Behind the nose of an indoor robot sits a braking resistor that needs air. The opening in front of it wants a grille.

The opening is six-sided and symmetrical, with half widths of 83 mm at 106 above the floor, 116 at 90 and 95 at 50. The nose round it is curved on an upright axis, radius 332, and leans back 17° above 97 mm from the floor; the grille must not stand out past it by more than 1 mm. Two bosses behind the opening take 2.9 mm thread-forming screws at ±78, 99 above the floor; their faces lie 314 ahead of the curve's axis. Screw heads must not stand out past the nose. No rod of 6 mm may pass through. An asset label of 85 × 20 mm needs a closed field in the middle. Colour: black. 150 a year.

Dozens of small openings in a curved plate would make a costly mould for 150 pieces, so I print it in PA12 powder and dye it black. Powder also needs no supports in the cells.

The plate is 3 mm thick on a radius of 330, so it lies 2 mm behind the nose's upright skin and 0.6 proud at its top edge, where the nose leans back. It has 0.5 mm of play all round in the opening. The cells are flat hexagons, 12.4 wide and 5.2 high, which stop a 6 mm rod. About 2 mm of material stands between them. Where the pattern meets the rim, cells with less than 12 mm² left stay closed, so no thin slivers print.

The label gets a blank field of 94 × 24, raised by 1.5, still inside the nose's curve. At the screws the curved plate lies ahead of the flat bosses, so a 9 mm boss, 5 long, bridges the gap, and a counterbore of 6.6 takes the heads, which stay behind the nose's skin.

The model, in build123d:

```python
"""Grille."""

from build123d import *

SIDES = (-1, 1)  # right, left
FRONT = [0, -1, 0]
LOW = (Align.CENTER, Align.CENTER, Align.MIN)
CLEAR = {3: 3.4, 4: 4.5, 5: 5.5, 6: 6.6}  # ISO 273 medium


def paired(spots):
    """These places and their mirror images."""
    return [(side * x, y) for side in SIDES for x, y in spots]


def figure(points, grow=0):
    """A polygon, grown or shrunk all round."""
    corners = [Vector(*p) for p in points]
    if sum(a.cross(b).Z for a, b in zip(corners, corners[1:] + corners[:1])) < 0:
        corners.reverse()
    outward = [(b - a).normalized().cross(Vector(0, 0, 1)) for a, b in zip(corners, corners[1:] + corners[:1])]
    with BuildSketch() as shape:
        Polygon(*(p + (a + b) * (grow / (1 + a.dot(b))) for p, a, b in zip(corners, outward[-1:] + outward, outward)), align=None)
    return shape.sketch


TAIL_TOP = 158.5
GRILLE = [(83, 106), (116, 90), (95, 50), (-95, 50), (-116, 90), (-83, 106)]
GRILLE_R, GRILLE_T, GRILLE_SCREWS, GRILLE_SEAT_Y, GRILLE_BOSS = 330, 3, paired([(78, 99)]), -314, 5
CELL_W, CELL_H, CELL_TIP, CELL_X, CELL_Z, CELL_LEAST = 12.4, 5.2, 3.4, 10.8, 7.2, 12
BLANK_W, BLANK_Z = 94, (53, 77)


def across(y):
    """The upright plane across the robot at y; it faces forward."""
    return Plane.XZ.offset(-y)


cell = [(CELL_W / 2, 0), (CELL_W / 2 - CELL_TIP, CELL_H / 2), (CELL_TIP - CELL_W / 2, CELL_H / 2)]
cell += [(-u, -v) for u, v in cell]
with BuildSketch() as honeycomb:  # it runs out against the rim, the blank plate and the screws' bosses
    with Locations([(i * CELL_X, GRILLE[2][1] + 4.6 + (j + i % 2 / 2) * CELL_Z) for i in range(-10, 11) for j in range(8)]):
        Polygon(*cell, align=None)
    add(figure(GRILLE, -2), mode=Mode.INTERSECT)
    with Locations((0, BLANK_Z[1] + 1)):
        Rectangle(BLANK_W + 2, BLANK_Z[1], align=(Align.CENTER, Align.MAX), mode=Mode.SUBTRACT)
    with Locations(GRILLE_SCREWS):
        Circle(5.5, mode=Mode.SUBTRACT)
cells = [across(-290) * face for face in honeycomb.faces() if face.area > CELL_LEAST]
with BuildPart() as grille:
    extrude(across(-290) * figure(GRILLE, -0.5), 50)
    Cylinder(GRILLE_R, TAIL_TOP, align=LOW, mode=Mode.INTERSECT)
    with BuildPart():  # raised blank plate
        with Locations((0, -GRILLE_R, BLANK_Z[0])):
            Box(BLANK_W, 20, BLANK_Z[1] - BLANK_Z[0], align=LOW)
        Cylinder(GRILLE_R + 1.5, TAIL_TOP, align=LOW, mode=Mode.INTERSECT)
    Cylinder(GRILLE_R - GRILLE_T, TAIL_TOP, align=LOW, mode=Mode.SUBTRACT)
    extrude(cells, 50, dir=FRONT, mode=Mode.SUBTRACT)
    with Locations(across(GRILLE_SEAT_Y)), Locations(GRILLE_SCREWS):
        Cylinder(4.5, GRILLE_BOSS, align=LOW)
        Cylinder(CLEAR[3] / 2, 20, align=LOW, mode=Mode.SUBTRACT)
        with Locations((0, 0, GRILLE_BOSS)):
            Cylinder(3.3, 10, align=LOW, mode=Mode.SUBTRACT)

result = grille.part
```
